Design the driving pulley for the tool rotation of a robot arm.

- Belt: HTD 8M, 30 mm wide. The driven pulley has 34 teeth; it must reach 115 rpm and be given 105 N m, in both directions with frequent reversals.
- The gearbox that drives it turns at 180 rpm at most. Its torque should stay as low as that allows.
- Gearbox shaft: Ø22, 36 mm long from its collar, with an M6 thread in its end and a 6 mm key standing 2.5 mm proud. The key is 32 mm long and ends 2 mm short of the shaft's end.
- Loose flange discs, Ø62 × 3, go on both sides of the pulley. The outer one is clamped by the end screw and must press on the pulley, not on the shaft.
- Enclosed, lightly greased surroundings.
- One per robot, 400 robots a year.

Speed fixes the teeth: 34 × 115 / 180 = 21.7, so 22. The gearbox then gives 105 × 22 / 34 = 68 N m.

That torque reverses on a shallow key: 68 / 0.011 = 6,200 N on about 31 × 2.5 mm, or 80 MPa. In aluminium the keyway could wear loose, so I take C45 steel, blackened against rust.

- Width 34 mm gives the 30 mm belt 2 mm on each side.
- With the inner disc of 3 mm, the pulley ends 37 mm from the collar, 1 mm beyond the shaft. The end screw therefore clamps the pulley.
- The outside is Ø54.64, plain from end to end because the flanges are separate. The tooth cutter can run straight through.
- Between keyway and tooth root 10 mm of steel remain.

The blank is turned, the keyway broached, and the teeth milled with rounded tips.

The part in CadQuery (millimetres):

```python
"""Gearhead pulley."""

from math import cos, hypot, pi, radians, sin, tan
import cadquery as cq

KEY_W, KEY_PROUD = 6, 2.5  # DIN 6885 key for shafts of 17 to 22
BELT_PITCH = 8
PITCH_LINE = 0.69
SMALL_TEETH = 22
ROLL_PULLEY_W = 34
GEARHEAD_SHAFT = (22, 48, 32)


class Groove:
    """The groove of an HTD 8M pulley, to ISO 13050."""

    def __init__(self, depth, half_flat, root_r, flank, tip_r):
        self.depth = depth
        self.half_flat = half_flat
        self.root_r = root_r
        self.flank = flank
        self.tip_r = tip_r


GROOVES = {SMALL_TEETH: Groove(3.29, 0.11, 2.675, 11.3, 0.874)}


def pitch_r(teeth):
    return teeth * BELT_PITCH / (2 * pi)


def tip_r(teeth):
    return round(pitch_r(teeth) - PITCH_LINE, 2)


def toothed_wheel(teeth, width):
    """Each groove has a round root, straight flanks and rounded tips; the first lies on +x."""
    groove, tip, out = GROOVES[teeth], tip_r(teeth), 4
    r, flank = groove.root_r, radians(groove.flank)
    root, flare = tip - groove.depth + r, out * tan(flank)
    middle = (pi + pi / 2 + flank) / 2  # halfway round the root arc
    bottom = (root - r, groove.half_flat)
    arc_mid = (root + r * cos(middle), groove.half_flat + r * sin(middle))
    arc_end = (root - r * sin(flank), groove.half_flat + r * cos(flank))
    mouth = (arc_end[0] + out, arc_end[1] + flare)
    low = lambda point: (point[0], -point[1])

    gap = (
        cq.Workplane("XY")
        .moveTo(*low(bottom))
        .lineTo(*bottom)
        .threePointArc(arc_mid, arc_end)
        .lineTo(*mouth)
        .lineTo(*low(mouth))
        .lineTo(*low(arc_end))
        .threePointArc(low(arc_mid), low(bottom))
        .close()
        .extrude(width)
        .val()
    )
    gaps = cq.Workplane("XY").polarArray(0, 0, 360, teeth).eachpoint(lambda loc: gap.moved(loc))
    return (
        cq.Workplane("XY")
        .circle(tip)
        .extrude(width)
        .cut(gaps)
        .edges("|Z")
        .filter(lambda e: hypot(e.Center().x, e.Center().y) > tip - 0.01)
        .fillet(groove.tip_r)
    )


def keyway_to(bore, proud=KEY_PROUD):
    return bore / 2 + proud + 0.3


def plain_pulley(d, bore, width=ROLL_PULLEY_W, rim_chamfer=0.3, bore_chamfer=0.5):
    """A plain ring about z, chamfered at the rim and the bore."""
    outer, inner = d / 2, bore / 2
    return (
        cq.Workplane("XZ")
        .polyline([
            (inner + bore_chamfer, 0),
            (outer - rim_chamfer, 0),
            (outer, rim_chamfer),
            (outer, width - rim_chamfer),
            (outer - rim_chamfer, width),
            (inner + bore_chamfer, width),
            (inner, width - bore_chamfer),
            (inner, bore_chamfer),
        ])
        .close()
        .revolve(360, (0, 0, 0), (0, 1, 0))
    )


SMALL_D = 2 * tip_r(SMALL_TEETH)

teeth = SMALL_TEETH
width = ROLL_PULLEY_W
keyway = keyway_to(GEARHEAD_SHAFT[0])

result = (
    plain_pulley(SMALL_D, GEARHEAD_SHAFT[0])
    .intersect(toothed_wheel(teeth, width))
    .cut(cq.Workplane("XY").box(keyway, KEY_W, 2 * width, centered=(False, True, False)))
)
```
